We need the bearing for a tilting saw table, one at each end, so 40,000 a year. Datum: the pin's axis and the end face of its shoulder. The pin is moulded in PP-GF30, is 5 mm in diameter and stands 2.8 mm out of a 6 mm shoulder. The frame offers a level seat 10.5 mm below the axis, with a sill straight under the pin's end and two bosses for 3.5 mm screws, 10.3 mm out from the shoulder and 5.5 mm to each side. A metal rule lies overhead at the height of the axis, starting 3.3 mm out from the shoulder. The tile surface is always 5.5 mm from the axis and turns round it from level to 45 degrees; tiles slide across there. One pin can see the full 150 N of tile and hands. Spray and slurry reach it.

Only 3.3 mm is free between shoulder and rule, which calls for a thin upright plate with its foot turned outward under the rule. I blank it from 1.5 mm stainless 304 with all its holes, bend it once and tumble it. The inside bend radius equals the thickness.

The eye is 5.2 mm and closed, so the pin can't lift out. The upright starts 0.3 mm from the shoulder, which leaves the table a little end float. Under 150 N the pin's bearing pressure is 150/(5 × 1.5) = 20 MPa, against a strength of some 80 MPa for PP-GF30, and the foot passes the load to the sill just outside the upright.

The tile sets the outline. The eye's top is rounded to 5 mm radius and its flanks fall at 45 degrees, tangent to that radius, so a tile clears it by 0.5 mm at every angle with the pin centred, and still by 0.4 mm when the loaded pin rests on the bottom of the eye. The foot is 21 mm wide with two 3.9 mm holes.

The model, in OpenSCAD:

```openscad
// Hinge bracket.
//
// z is up and y points outward. The pin's axis is at x = 0, z = 165.5;
// the end face of its shoulder is at y = 196.2.

$fn = 96;
eps = 0.01;

WALL = 3;
BED = 168.5;
TOP = 171;
HINGE_Z = BED - WALL;
HINGE_D = 5;
BRACKET_T = 1.5;
BRACKET_W = 21;
BRACKET_Y = [196.5, 212];
BRACKET_Z = 155;
EYE_R = 5;
EYE_D = HINGE_D + 0.2;
BRACKET_HOLES = [for (x = [-5.5, 5.5]) [x, 206.5]];
BRACKET_HOLE = 3.9;
CORNER_R = 2;

EYE_PEAK = HINGE_Z + EYE_R / cos(45);  // where the eye's flanks meet; they stay under a tile on the tilted table

y0 = BRACKET_Y[0];
y1 = BRACKET_Y[1];
t = BRACKET_T;
w = BRACKET_W / 2;
z = BRACKET_Z;

// The bent strip, seen from the side
module strip_profile() {
    bend = [y0 + 2 * t, z + 2 * t];
    step = 360 / $fn;
    polygon([
        [y0, TOP],
        for (a = [180 : step : 270]) bend + 2 * t * [cos(a), sin(a)],
        [y1, z],
        [y1, z + t],
        for (a = [270 : -step : 180]) bend + t * [cos(a), sin(a)],
        [y0 + t, TOP]
    ]);
}

// The outline of the foot, seen from above, with its outer corners rounded
module foot_outline() {
    hull() {
        translate([-w, y0 - eps]) square([2 * w, t]);
        for (x = [-1, 1] * (w - CORNER_R))
            translate([x, y1 - CORNER_R]) circle(r = CORNER_R);
    }
}

// The outline of the eye, seen from the front
module front_outline() {
    shoulder_z = EYE_PEAK - w + CORNER_R - CORNER_R / cos(45);
    hull() {
        translate([-w, z - eps]) square([2 * w, t]);
        for (x = [-1, 1] * (w - CORNER_R))
            translate([x, shoulder_z]) circle(r = CORNER_R);
        translate([0, HINGE_Z]) circle(r = EYE_R);
    }
}

module bracket() {
    intersection() {
        rotate([90, 0, 90])
            linear_extrude(height = 2 * w, center = true) strip_profile();
        translate([0, 0, z - eps])
            linear_extrude(height = TOP - z + 2 * eps) foot_outline();
        translate([0, y1 + eps, 0]) rotate([90, 0, 0])
            linear_extrude(height = y1 - y0 + 2 * eps) front_outline();
    }
}

// Holes for the hinge and the screws
module eye() {
    translate([0, y0 + t + eps, HINGE_Z]) rotate([90, 0, 0])
        cylinder(d = EYE_D, h = t + 2 * eps);
}

module screws() {
    for (p = BRACKET_HOLES)
        translate([p[0], p[1], z - eps])
            cylinder(d = BRACKET_HOLE, h = t + 2 * eps);
}

difference() {
    bracket();
    eye();
    screws();
}
```
